Near each end of an air cylinder's stroke, this part plugs the way out so that trapped air brakes the load. One sits on each side of the piston, and both should be the same: 40,000 a year. Datum: the piston's face. A 10.96 mm steel stub runs through. The far end bears on the rod's 15.9 mm shoulder or on an M10 nut with a 15.8 mm face, under 7.5 kN of clamping plus up to 3.6 kN as the piston lands.

It enters a polyurethane lip seal made for a 20 mm plunger, inside a 22 mm pocket. At the end of the stroke the lip is 5.6 mm from the datum, and braking must act over at least 15 mm. Stay within 28 mm of length. A rubber buffer with a 1.2 mm thick web lies on the piston's face and needs holding there. The air is unoiled.

The lip only seals evenly if the outside runs true to the stub, so the sleeve is turned and its 11 mm bore reamed in one chucking. 6061-T6 is light and machines well.

It is 20 mm across and 26 mm long. The last 3 mm taper to 17.5 mm, which guides it into the seal without cutting the lip. Full diameter therefore starts 23 mm from the piston, and braking acts over 23 - 5.6 = 17.4 mm.

The narrow end carries the clamp. Between the bore's chamfer at 12 mm and the nut's 15.8 mm face there are about 83 mm². With 11.1 kN that is 134 MPa, against a yield of about 240.

At the piston end an 18 mm neck, 1.4 mm long, takes the buffer's web. The 1 mm step above it traps the web without squeezing it, so the clamp force runs through metal only.

The part in OpenSCAD (millimetres):

```openscad
// Cushion sleeve.

$fn = 96;

BORE = 40;
EDGE = 0.5;
// cushion sleeves
CUSHION_D = 20;
CUSHION_L = 26;
PISTON_BORE = 11;
// the sleeve's lead-in
NOSE_D = 17.5;
NOSE_L = 3;
// the sleeve's neck traps the buffer's web
NECK_D = 18;
NECK_L = 1.4;
CUSHION = [[NOSE_D, CUSHION_L], [CUSHION_D, CUSHION_L - NOSE_L], [CUSHION_D, 0]];

eps = 0.01;

// A closed section of [diameter, z], revolved.
module ring(section) {
    rotate_extrude()
        polygon([for (p = section) [p[0] / 2, p[1]]]);
}

// All that lies between a contour and the axis.
module turned(contour) {
    ring(concat([[0, contour[0][1]]], contour, [[0, contour[len(contour) - 1][1]]]));
}

module band(inner, outer, z, width) {
    ring([[inner, z], [outer, z], [outer, z + width], [inner, z + width]]);
}

// Chamfer cutter for the mouth of a bore that opens at z = 0 and runs up.
module bore_chamfer(d, size) {
    translate([0, 0, -eps])
        cylinder(h = size + 2 * eps, r1 = d / 2 + size + eps, r2 = d / 2 - eps);
}

difference() {
    turned(CUSHION);
    band(NECK_D, BORE, -eps, NECK_L + eps);
    translate([0, 0, -eps])
        cylinder(h = CUSHION_L + 2 * eps, d = PISTON_BORE);
    bore_chamfer(PISTON_BORE, EDGE);
    translate([0, 0, CUSHION_L])
        mirror([0, 0, 1])
            bore_chamfer(PISTON_BORE, EDGE);
}
```
